This hollow shaft joins a belt pulley to one gear of a robot wrist's differential, and helps to hold the wrist square. Distances are in mm from the outer face of its first bearing.
- Three bearings, 8 × 12 × 3.5, start at 0, 66 and 81.5.
- The gear sits from 3.5 to 12.4, and the pulley from 69.5 to 81.5. Both have 8 mm bores with a flat 3.6 from the axis, and are bonded.
- From 36.5 to 64.5 the shaft runs inside a sleeve of 9.4 bore, which turns the other way. They must not touch.
- A liner 5.4 across, with two leads in it, passes through the shaft.
- Torque is 1.2 N m. With 1 kg on a tool held out sideways, the last bearing pushes with 65 N.
- 100 a year.

The sleeve leaves 0.7 mm all round, and bending takes almost none of it: the 65 N bow the shaft by 0.01 mm between its first two bearings, or by 0.03 mm in aluminium. So clearance doesn't decide the material; holding the wrist square does. Aluminium of the same section would bend 2.8 times as far as steel: 0.039 mm at the last bearing, instead of 0.014 mm. The shaft is stainless 304 tube, 86.5 long, ground to 8 mm for the bearings.

The 5.5 bore passes the liner and leaves a wall of 1.25 mm. The side load bends the shaft most at the middle bearing: 65 N × 15.5 mm = 1.0 N m, or 26 MPa. The torque adds 15 MPa in shear. Both are low for this steel.

Each end has one flat, 0.4 mm deep, for the gear and for the pulley. The flats run out to the ends, so both pieces slide on; the end bearings sit on the round that remains. Between the flats the tube stays full, where it bends most. Both ends have 0.3 mm chamfers to lead the bearings on.

The part in CadQuery (millimetres):

```python
"""Wrist spindle. z runs from the gear toward the pulley; the outer face of the first bearing lies at z = -45.5."""

import cadquery as cq

DIFFERENTIAL = -21  # plane of the wrist's turning axis
GT2_WIDTH = 6
PULLEY_FACE = GT2_WIDTH + 1
FAR_BELT = 20.5
SPINDLE_D, SPINDLE_BORE, SPINDLE_FLAT = 8, 5.5, 3.6
WRIST_SPINDLE = (-47, 39.5)
SHAFT_CHAMFER = 0.3

spindle = (
    cq.Workplane("XY", origin=(0, 0, WRIST_SPINDLE[0]))
    .circle(SPINDLE_D / 2)
    .extrude(WRIST_SPINDLE[1] - WRIST_SPINDLE[0])
    .faces("<Z or >Z")
    .edges()
    .chamfer(SHAFT_CHAMFER)
    .faces(">Z")
    .workplane()
    .hole(SPINDLE_BORE)
)

for low, high in [(WRIST_SPINDLE[0], DIFFERENTIAL - 11.5), (FAR_BELT + PULLEY_FACE / 2, WRIST_SPINDLE[1])]:
    flat = cq.Workplane("XY", origin=(SPINDLE_FLAT, 0, low)).box(
        10 - SPINDLE_FLAT, 20, high - low, centered=(False, True, False)
    )
    spindle = spindle.cut(flat)

result = spindle
```
